Right-hand half of the pod skin of an uncrewed cargo rotorcraft. Axes: x to port, y aft, z up.
- Outer surface, y: half width/top/bottom: -757: 0/-82/-82; -717: 113/-33/-98; -647: 181/20/-126; -517: 239/103/-171; -337: 258/179/-206; -117: 239/223/-207; 123: 192/233/-172; 383: 133/218/-106; 643: 82/187/-29; and, on the tail cone, 883: 43/149/42; 1093: 13/117/94. Sections are superellipses, exponent 2.6, widest at 42 % of height; slight ridges at keel and crest are allowed.
- Port half at x 0; tail cone at y 726. Glass tape 38 x 0.6 is bonded inside, across the seams with the port half and the deck.
- Hatch edge, seen 45° from above, y/height: -258/105; -292/5; -405/-168; -560/-192; -662/-128; -684/-30.
- Deck edge in plan, x/y: -18/625 to -196/-347.
- In the flank, y/z: spar 32 (-47/166); wing lead 14 (-12/166); tail screw 2.9 (720/119); controller 116x72 (-50/98); air outlet, corners -150/66, -345/66, -425/-108, -222/-108.
- Below, x/y: leg spacers 12 (-40/-495, -40/262); battery lead 25 (-185/-449); aerial lead 10 (-190/-514); vent 10 (-165/-70); air intake 88x104 (-66/-360); camera 36 (0/-672). For leads, vent, intake and camera, here and in the flank, the sizes are those of the openings.
- Sun and rain; 50 a year.

A closed skin this large, fifty times a year, suits sheet formed over a cheap mould. ASA stands sun and rain without depending on its paint. The half comes off the mould sideways, so keel and crest must not lie square to the seam: they slope by 0.026, about 1.5°, which is the draft and uses the ridge that the brief allows. The wall is modelled as an even 1.5 mm, which forming only comes near. At y -117 the sheet is drawn from 430 mm across to about 750 mm, 1.7 times, but at y -517 from 274 mm to about 630 mm, 2.3 times. So 3 mm sheet leaves about 1.7 mm at the first and only 1.3 mm at the second, and less still toward the nose. 4 mm sheet would leave 1.7 mm at y -517, but 2.3 mm at y -117, half as much again as modelled; 3 mm is the better choice, with the nose as its weak spot.

All openings are cut after forming, so the mould stays plain. The edge at the keel stops 0.075 mm short of the centre plane, which leaves 0.15 mm between the halves for adhesive. Edges this thin make a weak butt joint; the tape inside carries the load across it. The spar's hole is 34 mm, 1 mm clear all round, so that the thin skin never carries the wing. The leg spacers get 13 mm holes for the same reason. The controller's window is about 120 x 77 mm. Small holes for leads, a vent and three 4 mm drains are drilled square to the skin or plumb.

The model, in FreeCAD:

```python
"""Starboard shell."""

import math
import FreeCAD as App
import Part
from FreeCAD import Vector

POD_ROWS = [  # station, half width, top, bottom
    (-757, 0, -82, -82), (-717, 113, -33, -98), (-647, 181, 20, -126), (-517, 239, 103, -171), (-337, 258, 179, -206), (-117, 239, 223, -207),
    (123, 192, 233, -172), (383, 133, 218, -106), (643, 82, 187, -29), (883, 43, 149, 42), (1093, 13, 117, 94)]
NOSE, TAIL = POD_ROWS[0][0], POD_ROWS[-1][0]
FULLNESS, WAIST = 2.6, 0.42  # the section's exponent, and the height of its widest line
VEE = 0.026  # the slope at keel and crest is the shells' draft
SKIN = 1.5
SEAM = 0.15
SHELL_END = 726
CONE_SCREW = (720, 119)
HATCH_EDGE = [(-258, 260), (-258, 105, 150), (-292, 5, 300), (-405, -168, 110), (-560, -192, 140), (-662, -128, 70), (-684, -30, 120), (-684, 260)]  # on the slanted trim plane
DECK_EDGE = [(18, 625, 8), (196, -347)]
GILL_WINDOW = [(-150, 66, 12), (-345, 66, 12), (-425, -108, 12), (-222, -108, 12)]
CONTROLLER_SIZE = (116, 72)
SIDE_CONTROLLER = (-50, 98)
SCOOP_HOLE = (88, 104, 12, 66, -360)
CAMERA_STATION = -672
STUB_AERIAL = (-192, -514)
CAMERA_WELL = 36
DRAINS = [(26, -265), (26, -140), (26, 60)]
VENT = (-165, -70)
BATTERY_LEAD, GROMMET = (185, -449), (25, 19)
SPAR_Y = -47
SPAR_Z = 166
CENTRE_SPAR = 32
WING_LEAD = -12
LEAD_HOLE = 14
BOW_BOLT = 40
BOWS = {  # station, underside of the crown and of the foot, half of the flat crown, (radius, angle) of each arc
    "front": (-495, -215, -480, 50, [(600, 43)]),
    "rear": (262, -185, -586, 50, [(90, 29), (1250, 17)])}
GEAR_SPACER = (6.4, 12, 45)
SIDE = App.Placement(Vector(), App.Rotation(Vector(0, 1, 0), Vector(0, 0, 1), Vector(1, 0, 0), "ZXY"))
TRIM = App.Placement(Vector(), App.Rotation(Vector(0, 1, 0), Vector(-1, 0, 1), Vector(1, 0, 1), "ZXY"))
STUB_SEAT = App.Placement(Vector(*STUB_AERIAL, -148), App.Rotation(Vector(0, 1, 0), 18))


def sin(a):
    return math.sin(math.radians(a))


def cos(a):
    return math.cos(math.radians(a))


def outline(*corners):
    """A face through corners (x, y), or (x, y, radius) where one is rounded."""
    points, path = [Vector(c[0], c[1], 0) for c in corners], []
    for k, corner in enumerate(corners):
        p = points[k]
        a, b = (points[k - 1] - p).normalize(), (points[(k + 1) % len(points)] - p).normalize()
        if len(corner) > 2 and corner[2]:
            half = math.acos(a.dot(b)) / 2
            run = corner[2] / math.tan(half)
            path.append((p + a * run, p + (a + b).normalize() * (corner[2] * (1 / math.sin(half) - 1)), p + b * run))
        else:
            path.append((p,))
    edges = []
    for here, after in zip(path, path[1:] + path[:1]):
        if len(here) > 1:
            edges.append(Part.Arc(*here).toShape())
        if (here[-1] - after[0]).Length > 1e-5:
            edges.append(Part.makeLine(here[-1], after[0]))
    return Part.Face(Part.Wire(edges))


def rect(w, h, r=0, x=0, y=0):
    return outline(*[(x + i * w / 2, y + j * h / 2, r) for i, j in ((-1, -1), (1, -1), (1, 1), (-1, 1))])


def disc(d, x=0, y=0):
    return Part.Face(Part.Wire([Part.makeCircle(d / 2, Vector(x, y, 0))]))


def prism(face, low, high, plane=App.Placement()):
    solid = face.translated(Vector(0, 0, low)).extrude(Vector(0, 0, high - low))
    return solid.transformed(plane.toMatrix())


def spline(xs, ys):
    """The natural cubic spline through the values, as a function."""
    steps, bends = [b - a for a, b in zip(xs, xs[1:])], [0.0] * len(xs)
    for _ in range(40):
        for i in range(1, len(steps)):
            kink = (ys[i + 1] - ys[i]) / steps[i] - (ys[i] - ys[i - 1]) / steps[i - 1]
            bends[i] = (6 * kink - steps[i - 1] * bends[i - 1] - steps[i] * bends[i + 1]) / (2 * (steps[i - 1] + steps[i]))

    def value(x):
        i = min(max(sum(k <= x for k in xs) - 1, 0), len(steps) - 1)
        a, b = (xs[i + 1] - x) / steps[i], (x - xs[i]) / steps[i]
        return a * ys[i] + b * ys[i + 1] + ((a ** 3 - a) * bends[i] + (b ** 3 - b) * bends[i + 1]) * steps[i] ** 2 / 6
    return value


def symmetric(half):
    return outline(*half, *[(-c[0], *c[1:]) for c in half[::-1]])


POD_LINES = [spline([math.sqrt(r[0] - NOSE) for r in POD_ROWS], [r[k] for r in POD_ROWS]) for k in (1, 2, 3)]


def skin_point(u, angle):
    half, top, bottom = (f(u) for f in POD_LINES)
    c, s = cos(angle), sin(angle)
    r = (abs(c) ** FULLNESS + abs(s) ** FULLNESS) ** (-1 / FULLNESS)
    vee = math.copysign(VEE * half * abs(r * c) * (1 - abs(r * c)) ** 2, -s)
    return Vector(half * r * c, NOSE + u * u, bottom + (top - bottom) * (WAIST + (1 - WAIST if s > 0 else WAIST) * r * s) + vee)


def skin_points(y, inset):
    """The port half of the section at y, this far under the skin, from keel to crest."""
    points = []
    for k in range(17):
        angle, u = -90 + 11.25 * k, math.sqrt(max(y - NOSE, 0.1))
        for _ in range(8 if inset else 1):
            p = skin_point(u, angle)
            normal = (skin_point(u + 0.01, angle) - p).cross(skin_point(u, angle + 0.05) - skin_point(u, angle - 0.05)).normalize()
            u = math.sqrt(max(y + inset * normal.y - NOSE, 0.01))
        q = p - normal * inset
        points.append(Vector(q.x if 0 < k < 16 else 0, y, q.z))
    return points


def skin_curve(points):
    """The closed section: a cubic spline with set end slopes, and its mirror image."""
    start, end = Vector(1, 0, VEE) * points[1].x, Vector(-1, 0, VEE) * points[-2].x
    last = len(points) - 1
    bends = [Vector() for _ in points]  # second derivatives at the points
    for _ in range(40):
        bends[0] = ((points[1] - points[0] - start) * 6 - bends[1]) * 0.5
        for i in range(1, last):
            bends[i] = ((points[i + 1] - points[i] * 2 + points[i - 1]) * 6 - bends[i - 1] - bends[i + 1]) * 0.25
        bends[last] = ((end - points[last] + points[last - 1]) * 6 - bends[last - 1]) * 0.5
    poles = [points[0], points[0] + start * (1 / 3)]
    poles += [points[i] - bends[i] * (1 / 6) for i in range(1, last)]
    poles += [points[last] - end * (1 / 3), points[last]]
    curve = Part.BSplineCurve()
    curve.buildFromPolesMultsKnots(poles, [4] + [1] * (last - 1) + [4], [float(k) for k in range(last + 1)], False, 3)
    port = curve.toShape()
    return Part.Wire([port, port.mirror(Vector(0, 0, 0), Vector(1, 0, 0))])


def hull_stations(inset):
    reach = math.sqrt(TAIL - NOSE - inset)
    return [NOSE + inset + (0.55 + (reach - 0.55) * k / 26) ** 2 for k in range(27)]


def hull(inset=0):
    return Part.makeLoft([skin_curve(skin_points(y, inset)) for y in hull_stations(inset)], True, False, False, 8)


pod = hull()


def spot(start, way):
    """The point where a ray from inside leaves the skin, and the skin's outward normal there."""
    ray = Part.makeLine(start, start + way * 600).common(pod)
    point = max((v.Point for v in ray.Vertexes), key=lambda p: (p - start).dot(way))
    face = min(pod.Faces, key=lambda f: f.distToShape(Part.Vertex(point))[0])
    normal = face.normalAt(*face.Surface.parameter(point))
    return point, normal * (1 if normal.dot(way) > 0 else -1)


def side_window():
    """The controller's window as seen from the side."""
    (point, normal), (w, h) = spot(Vector(0, *SIDE_CONTROLLER), Vector(1, 0, 0)), CONTROLLER_SIZE
    along = (Vector(0, 1, 0) - normal * normal.y).normalize()
    up = normal.cross(along)
    corners = [point + along * (i * (w / 2 + 2)) + up * (j * (h / 2 + 2.5)) - normal * 3 for i, j in ((-1, -1), (1, -1), (1, 1), (-1, 1))]
    return outline(*[(p.y, p.z, 4) for p in corners])


def shell_holes(side):
    """Holes drilled in a shell, by what they are for: (where, diameter)."""
    down = Vector(0, 0, -1)

    def below(x, y):
        return spot(Vector(side * x, y, -60), down)

    def plumb(x, y):
        return below(x, y)[0], down

    seat_normal = STUB_SEAT.Rotation.multVec(Vector(0, 0, 1))
    found = {
        "battery leads": (below(*BATTERY_LEAD), GROMMET[0]),
        "cone screw": (spot(Vector(0, *CONE_SCREW), Vector(side, 0, 0)), 3.2),
        "aerial lead": (spot(STUB_SEAT.Base + seat_normal * 60, seat_normal * -1), 10),
        "small grommet": (below(-VENT[0], VENT[1]), 10)}
    for which in BOWS:
        found[f"{which} spacer"] = (plumb(BOW_BOLT, BOWS[which][0]), GEAR_SPACER[1] + 1)
    for x, y in DRAINS:
        found[f"drain {y}"] = (plumb(x, y), 4)
    return found


side = -1

# the port half, with its openings
part = pod.common(Part.makeBox(400, SHELL_END - NOSE + 10, 600, Vector(SEAM / 2, NOSE - 10, -300)))
part = part.cut(hull(SKIN))
part = part.cut([prism(outline(*HATCH_EDGE), -22, 320, TRIM), prism(symmetric(DECK_EDGE), 90, 300)])
part = part.cut([prism(face, 100, 300, SIDE) for face in (outline(*GILL_WINDOW), side_window(), disc(CENTRE_SPAR + 2, SPAR_Y, SPAR_Z), disc(LEAD_HOLE, WING_LEAD, SPAR_Z))])
part = part.cut(prism(rect(*SCOOP_HOLE), -300, -150))

# its starboard twin
part = part.mirror(Vector(0, 0, 0), Vector(1, 0, 0))
part = part.cut(Part.makeCylinder(CAMERA_WELL / 2, 230, Vector(0, CAMERA_STATION, -300)))
part = part.cut([Part.makeCylinder(d / 2, 12, point - normal * 6, normal) for (point, normal), d in shell_holes(side).values()])

result = part.removeSplitter()
Part.show(result)
```
